Each robot has two filling openings in the roof of its disinfectant tank, so we need 2,000 lids a year. Datum: the ledge around one opening, up positive.

The opening is 68 x 140 mm with 10 mm corner radii and has a straight neck 10 mm deep, its upper edge bevelled. Around it lies a recess, about 82.6 x 170.6 mm and 3 mm deep; the lid should end flush with the roof. At one short end a finger notch, 40 mm wide, reaches 12 mm under the lid.

The lid must be airtight: if the tank's valve sticks, a suction of up to 2.2 kPa inside is what stops the flow. The seal is a soft sponge cord, 3 mm thick, that grips the neck. Staff lift the lid with two fingers and press it back by hand, many times a day. Liquids are chlorine or peroxide based.

Suction pulls the lid down, with 68 × 140 × 0.0022 = 21 N, so it needs no catch, only a tight seal. PP resists the liquids and survives daily handling. It is injection moulded.

The cover is a flat plate, 82 x 170 mm and 3 mm thick, flush in the recess with about 0.3 mm of play a side. Under the suction it bends by roughly 0.2 mm.

Below it a hollow lip reaches 9 mm into the neck, 0.45 mm a side smaller than the opening. A groove 4 mm wide runs round the lip, its middle 4.5 mm below the ledge. Between groove and neck there are 2.1 mm for the 3 mm cord, a squeeze of 30%. The same squeeze holds the lid in place and lets two fingers pull it out. The lip's wall is 3.4 mm, so that about 1.7 mm remain behind the groove.

The groove is an undercut on all four sides. Four slides that meet at the corners form it.

The part in CadQuery (millimetres):

```python
"""Tank lid."""

import math
import cadquery as cq

WALL = 3
DRAFT = 0.6
LID_SIZE = (82, 170, 6)
FILL_SIZE, FILL_NECK = (68, 140, 10), 10
LID_GLAND = (2.1, 4)
LID_GLAND_Z = -4.5


def lean(height, angle=DRAFT):
    return height * math.tan(math.radians(angle))


def grown(size, by):
    """A rounded rectangle (width, depth, radius), offset all round."""
    return size[0] + 2 * by, size[1] + 2 * by, max(size[2] + by, 0.5)


def rounded(size, z=0):
    width, depth, radius = size
    sketch = cq.Sketch().rect(width, depth).vertices().fillet(radius).reset()
    return sketch.moved(cq.Location((0, 0, z)))


def tapered(size, z0, z1, draft=DRAFT):
    """A rounded block that has its size at z0 and narrows toward z1."""
    end = grown(size, -lean(abs(z1 - z0), draft))
    return cq.Workplane("XY").placeSketch(rounded(size, z0), rounded(end, z1)).loft(ruled=True)


lip, (depth, width) = grown(FILL_SIZE, -0.45), LID_GLAND
groove = (
    cq.Workplane("XY")
    .placeSketch(rounded(FILL_SIZE, LID_GLAND_Z))
    .extrude(width / 2, both=True)
    .cut(
        cq.Workplane("XY")
        .placeSketch(rounded(grown(FILL_SIZE, -depth), LID_GLAND_Z))
        .extrude(width / 2, both=True)
    )
)
lid = (
    tapered(LID_SIZE, 0, WALL, 2)
    .union(tapered(lip, 0, 1 - FILL_NECK))
    .cut(tapered(grown(lip, -3.4), 0, 1 - FILL_NECK, -1))
    .cut(groove)
)

result = lid
```
